- A smooth side cover for a measuring machine's carriage. Datum: the tower's left side (x outward), the beam's lower front edge (y to the rear, z up).
- Tower side: flat sheet, from z -69 upward, rear edge at y 105; cut away behind y -50 up to z 276.
- Inside: carriage plates stand out 35 mm, from y -34 to 144 and z -34 to 215.
- Beam with its cover passes through: y 0 to 110, z 0 to 243. A cable tray and chain run behind it up to y 222, z 130.
- Rear cover: meets this piece at y 241, with its top at z 430. Its underside lies at z -69 as far as y 170, then slopes up to z -15 at y 241.
- At the end of travel a fixed hood comes within 61 mm of the tower side.
- It carries no load, but is in full view beside white covers.
- 60 a year; a steel mould is too expensive.

A shallow, rounded shell in small numbers suits vacuum forming: 3 mm ABS drawn over a raised tool, then trimmed on a router and painted.

It stands out 55 mm. That leaves 17 mm inside over the carriage plates and 6 mm to the hood at the end of travel. The walls lean 3° so that the shell comes off its tool, and the outer edge is rounded by 9 mm so that the sheet doesn't thin at a sharp corner. The upper front corner is a large arc of 165 mm.

A 10 mm rim along the front and top is bonded to the tower, so no screws show. The radius at its root leaves about 5 mm of it flat for the adhesive, which is enough for a cover that carries no load. The trim opens a mouth for the beam, 12 mm clear in front and 5 mm below. The mouth stays open to the rear up to z 248, so that tray and chain pass too.

CAD program (build123d, mm):

```python
"""Left shoulder. Outward from the tower's side is -x here; y and z are as in the brief."""

import math
from build123d import *

X, Y, Z = Vector(1, 0, 0), Vector(0, 1, 0), Vector(0, 0, 1)
TOWER_Y = (-185, 105)
TOWER_LOW = -69
SHOULDER_H, SHOULDER_Y, SHOULDER_TOP, SHOULDER_R = 55, (-67, 238), 427, 165
SHOULDER_T, SHOULDER_EDGE, SHOULDER_ROOT, SHOULDER_CORNER, SHOULDER_RIM, SHOULDER_LIP, SHOULDER_DRAFT = 3, 9, 5, 14, 10, 3, 3
BEAM_WINDOW_Y, BEAM_WINDOW_Z, BEAM_WINDOW_STEP, SHOULDER_CHIN = (-12, 120), (-5, 258), 248, 170


def about(size, centre=0):
    return centre - size / 2, centre + size / 2


CUT, KEEP = Mode.SUBTRACT, Mode.INTERSECT
ACROSS = {"X": (Plane.YZ, X), "Y": (Plane.XZ, Y), "Z": (Plane.XY, Z)}


def outline(axis, at, corners):
    """A sketch square to an axis. A corner is (u, v), or (u, v, radius)."""
    plane, way = ACROSS[axis]
    with BuildSketch(Plane(way * at, plane.x_dir, plane.z_dir)) as sketch:
        Polygon(*[c[:2] for c in corners], align=None)
        for u, v, *radius in corners:
            if radius and radius[0] > 0:
                fillet(sketch.vertices().sort_by_distance((u, v, 0))[0], radius[0])
    return sketch.sketch


def oblong(us, vs, radius=0):
    return [(us[0], vs[0], radius), (us[1], vs[0], radius), (us[1], vs[1], radius), (us[0], vs[1], radius)]


def prism(axis, span, corners, mode=Mode.ADD):
    extrude(outline(axis, min(span), corners), abs(span[1] - span[0]), dir=ACROSS[axis][1], mode=mode)


def block(xs, ys, zs, mode=Mode.ADD):
    prism("Z", zs, oblong(xs, ys), mode)


def shoulder_form(side, less, margin=30):
    """The shoulder as a solid on a slab, less a wall: with the full wall it is the forming tool. x runs from the tower's side."""
    def section(x):
        inset = less + (x - SHOULDER_T) * math.tan(math.radians(SHOULDER_DRAFT))
        front, rear, low, top = SHOULDER_Y[0] + inset, SHOULDER_Y[1] - inset, TOWER_LOW + SHOULDER_LIP + inset, SHOULDER_TOP - inset
        r = SHOULDER_CORNER - inset
        return outline("X", side * x, [(front, low, r), (rear, low, r), (rear, top, r), (front, top, SHOULDER_R - inset)])

    root, crown = SHOULDER_T - less, SHOULDER_H - less
    with BuildPart() as form:
        loft([section(root), section(crown)], ruled=True)
        fillet(form.edges().group_by(Axis.X)[0 if side < 0 else -1], SHOULDER_EDGE - less)
        block((side * root, side * (root - 10)), (SHOULDER_Y[0] - margin, SHOULDER_Y[1] + margin), (TOWER_LOW - margin, SHOULDER_TOP + margin))
        fillet(next(f for f in form.faces() if f.inner_wires()).inner_wires()[0].edges(), SHOULDER_ROOT + less)
    return form.part


def shoulder_trim():
    """The routed outline: a rim that is bonded to the tower, and a mouth for the beam."""
    front, rear, rim, top = SHOULDER_Y[0] - SHOULDER_RIM, SHOULDER_Y[1] + SHOULDER_LIP, SHOULDER_TOP + SHOULDER_RIM, SHOULDER_TOP + SHOULDER_LIP
    (near, far), (low, high) = BEAM_WINDOW_Y, BEAM_WINDOW_Z
    return [(front, TOWER_LOW), (SHOULDER_CHIN, TOWER_LOW), (SHOULDER_CHIN, low), (near, low, 7), (near, high, 7), (far, high, 7), (far, BEAM_WINDOW_STEP),
            (rear, BEAM_WINDOW_STEP), (rear, top, SHOULDER_CORNER), (TOWER_Y[1] + 15, top, 10), (TOWER_Y[1], rim), (front, rim, SHOULDER_R + SHOULDER_RIM)]


side = -1

outside, inside = shoulder_form(side, 0), shoulder_form(side, SHOULDER_T, 40)
with BuildPart() as cover:
    add(outside)
    add(inside, mode=CUT)
    prism("X", about(4 * SHOULDER_H), shoulder_trim(), KEEP)

result = cover.part
```
